- One of a pair that anchors the tool-tilt cylinder on the back of an arm's last section.
- Datum: the section's pivot axis; u runs along the section, v outward from it.
- Cylinder pin: 25 mm, at (40, 128). The cylinder's eye is 40 mm wide. Its body, 60.3 mm thick, begins 30 mm ahead of the pin. As the tool tilts, it rocks on the pin between 1° above u and 8° below.
- An M5 screw at (11, 111) holds the pin's flag.
- To weld to: the section's back, 4.76 mm thick, whose outer face runs from (40, 78) to (215, 54); and the pivot tube, 57.15 mm, at the datum.
- Side plates stand 83 mm apart inside.
- Load: along the cylinder, 38.5 kN when it pushes and 27 kN when it pulls, shared by the pair.
- 120 a year.

The cylinder works about 50 mm above a thin back plate, so an ear that stood on that plate alone would pry it up. This one has two footings. A foot runs 120 mm along the back, and a heel reaches down past the plate's end and sits on the pivot tube, over an arc of 100°.

It is laser-cut from 9.53 mm S355. The eye has a 27 mm radius: 19 kN over two 14.5 mm ligaments gives 19,000 / (2 × 14.5 × 9.53) = 69 MPa. Ahead of the pin the outline dips to v 98, to pass under the cylinder's body. With the cylinder shut its body points 8° down, and its rim passes 3 mm from the 12 mm fillet in that dip, whose corner lies at (62, 98). A corner at (66, 98) would leave only 0.4 mm, which is less than welded parts can be out. The ear is still 64 mm wide there, and 19 kN at 30 mm bends it with about 88 MPa.

A small lobe carries the flag's M5 thread. The pin's hole is reamed through both ears after welding, so they line up.

The part in build123d (millimetres):

```python
"""Tilt ear. Its foot lies along the back, and its heel reaches down between the side plates and sits on the pivot's hub."""

import math
from collections import namedtuple
from build123d import *

T5 = 4.76
T10 = 9.53
SMALL = 25
MAIN_HUB_D = 57.15
FLAG_TAIL = 34
EAR_R = 27
TILT_RAM_BASE = (40, 128)
STICK_BACK = [(40, 78), (215, 54), (630, 36)]
TILT_FOOT, TILT_SADDLE, TILT_THROAT = 120, (140, 40), (62, 98)  # of the tilt cylinder's ears: along the back, degrees round the hub, and under the barrel
FLAG_TO = dict(boom=-100, lift_base=-75, lift_tip=-20, jib_base=127, jib=-85, jib_tip=110, stick_base=110, stick=180,
               stick_tip=60, tilt_base=-150, leg=90, leg_tip=-90, leg_base=180, ear=180, blade_tip=-60)
Eye = namedtuple("Eye", "x y r")
X, Y, Z = Vector(1, 0, 0), Vector(0, 1, 0), Vector(0, 0, 1)


def eye(centre, r):
    return Eye(*centre, r)


def polar(r, angle, centre=(0, 0)):
    return centre[0] + r * math.cos(math.radians(angle)), centre[1] + r * math.sin(math.radians(angle))


def heading(a, b):
    return math.degrees(math.atan2(b[1] - a[1], b[0] - a[0]))


def contour(*knots):
    """A face inside an anticlockwise outline: corners (x, y), rounded corners (x, y, r), and eyes that it wraps round."""
    spans, edges = [], []
    for a, b in zip(knots, knots[1:] + knots[:1]):
        ra, rb = (k.r if isinstance(k, Eye) else 0 for k in (a, b))
        normal = heading(a, b) - math.degrees(math.acos((ra - rb) / math.dist(a[:2], b[:2])))
        spans.append([Vector(polar(ra, normal, a)), Vector(polar(rb, normal, b))])
    ways = [(b - a).normalized() for a, b in spans]
    for i, knot in enumerate(knots):
        if len(knot) == 3 and not isinstance(knot, Eye):
            back = knot[2] * math.tan(math.radians(ways[i - 1].get_angle(ways[i])) / 2)
            spans[i - 1][1] -= ways[i - 1] * back
            spans[i][0] += ways[i] * back
    for i, span in enumerate(spans):
        if (spans[i - 1][1] - span[0]).length > 1e-6:
            edges.append(Edge.make_tangent_arc(spans[i - 1][1], ways[i - 1], span[0]))
        edges.append(Edge.make_line(*span))
    face = Face(Wire(edges))
    return face if face.normal_at().Z > 0 else -face


def facing(origin, axis=Z, x_dir=None):
    """The place whose Z is axis."""
    axis = Vector(axis).normalized()
    return Plane(Vector(origin), x_dir=x_dir or (Y if abs(axis.X) > 0.9 else X - axis * axis.X), z_dir=axis).location


def holes(d, *points, axis=Z):
    """Holes right through."""
    with Locations(*[facing(p, axis) for p in points]):
        Cylinder(d / 2, 3000, mode=Mode.SUBTRACT)


def flag_screw(centre, name):
    return polar(FLAG_TAIL, FLAG_TO[name], centre)


edge, slope = STICK_BACK[0], heading(*STICK_BACK[:2])
toe, (behind, ahead) = polar(TILT_FOOT, slope, edge), [polar(MAIN_HUB_D / 2, angle) for angle in TILT_SADDLE]
with BuildPart() as p:
    extrude(contour(behind, ahead, polar(T5, slope - 90, edge), edge, toe, polar(5, slope + 90, toe), (*TILT_THROAT, 12), eye(TILT_RAM_BASE, EAR_R),
                    eye(flag_screw(TILT_RAM_BASE, "tilt_base"), 9)), amount=T10)
    holes(MAIN_HUB_D + 0.1, (0, 0))
    holes(SMALL, TILT_RAM_BASE)
    holes(5, flag_screw(TILT_RAM_BASE, "tilt_base"))

result = p.part
```
